Each leaf of a delivery robot's door is turned by a small motor, through a toothed piece on the tail of the leaf's lower arm. Design that piece; 6,000 a year.

Datum is the door's axis and the arm's centre line. The motor's pinion has 20 teeth of module 1 and stands 80 mm from the axis. With the door shut it lies 31 degrees to one side of the centre line, and the stroke of 47 degrees carries it across to the other. Peak torque on the leaf is 5 N m.

The arm is 2 mm steel, with 3.2 mm holes on its centre line at 38 and 61 mm. The other leaf's arm passes 5 mm from its face. A bearing of 18 mm flange sits on the axis.

It also carries a magnet, 6 mm across and 3 mm thick, 49.5 mm from the axis and 24 degrees toward the shut pinion. A Hall switch at each end of the stroke must sense it, from the arm's side on one leaf and from the far side on the other. With both leaves open, the first leaf's arm lies between the second's magnet and its switch. Drips are possible.

An 80 mm centre distance leaves 70 mm of pitch radius, so the full wheel would have 140 teeth, seven times the pinion's. Only 47 degrees are used. I keep 23 teeth, about 59 degrees, which leaves more than a tooth spare at each end.

Pressing and sintering suits a flat piece with teeth at 6,000 a year, since nothing has to be cut but two threads. The powder is austenitic stainless: it stands drips, and it leaves the magnet's field to the switch. Plain steel round the magnet would draw much of it off.

One switch is still blind as drawn. On the leaf that is sensed from the far side, the other leaf's arm covers the magnet when both are open, and its 2 mm of steel takes nearly all of the field. So I have asked the arm's designer to make that arm of austenitic stainless too, still 2 mm thick, with press-in nuts of the kind for stainless sheet. Its holes and its gap to the toothed piece stay the same. The door must not be made before that arm is changed.

It is 4 mm thick, which leaves 1 mm to the passing arm. The tooth force is 5 / 0.07 = 71 N, and a tooth bends at about 71 / (4 × 1 × 0.45) = 40 MPa.

The inner edge, 24 mm from the axis, clears the bearing. Two M3 threads take screws through the arm, and a 6.1 mm hole takes the magnet with glue.

The part in CadQuery (millimetres):

```python
"""Door sector gear. Curved rack on the tail of a lower door arm"""

import math
import cadquery as cq

MODULE = 1
SECTOR_TEETH = 140
BACKLASH = 0.2
SECTOR_SPAN = (-8, 15)
SECTOR_T = 4
SECTOR_SCREWS = [(0, 38), (0, 61)]
MAGNET_R = 49.5
MAGNET_ANGLE = 24
PITCH_ANGLE = 360 / SECTOR_TEETH


def tooth_flanks(teeth, centre):
    """Two involute flanks of the tooth at an angle, 20 degrees of pressure angle, as points in running order."""
    pitch = MODULE * teeth / 2
    base, root, tip = pitch * math.cos(math.radians(20)), pitch - 1.25 * MODULE, pitch + MODULE

    def involute(r):
        angle = math.acos(min(base / r, 1))
        return math.tan(angle) - angle

    def point(r, side):
        angle = math.radians(centre) + side * ((math.pi * MODULE - BACKLASH) / (4 * pitch) + involute(pitch) - involute(r))
        return r * math.cos(angle), r * math.sin(angle)

    radii = [root + (tip - root) * k / 5 for k in range(6)]
    return [point(r, -1) for r in radii], [point(r, 1) for r in radii[::-1]]


def toothed_line(teeth, centres):
    """Draws a run of teeth, from the centre of the gear out to its first end."""
    flanks = [flank for centre in centres for flank in tooth_flanks(teeth, centre)]
    line = cq.Workplane("XY").moveTo(0, 0)
    for flank in flanks:
        line = line.lineTo(*flank[0]).spline(flank[1:], includeCurrent=True)
    return line


magnet_angle = math.radians(90 + MAGNET_ANGLE)

sector = (
    toothed_line(SECTOR_TEETH, [90 + (k + 0.5) * PITCH_ANGLE for k in range(*SECTOR_SPAN)])
    .close()
    .extrude(SECTOR_T)
    .cut(cq.Workplane("XY").circle(24).extrude(SECTOR_T))
)
sector = (
    sector.faces(">Z")
    .workplane(origin=(0, 0, 0))
    .pushPoints(SECTOR_SCREWS)
    .hole(3)
    .pushPoints([(MAGNET_R * math.cos(magnet_angle), MAGNET_R * math.sin(magnet_angle))])
    .hole(2 * 3.05)  # for a 6 x 3 magnet
)

result = sector
```
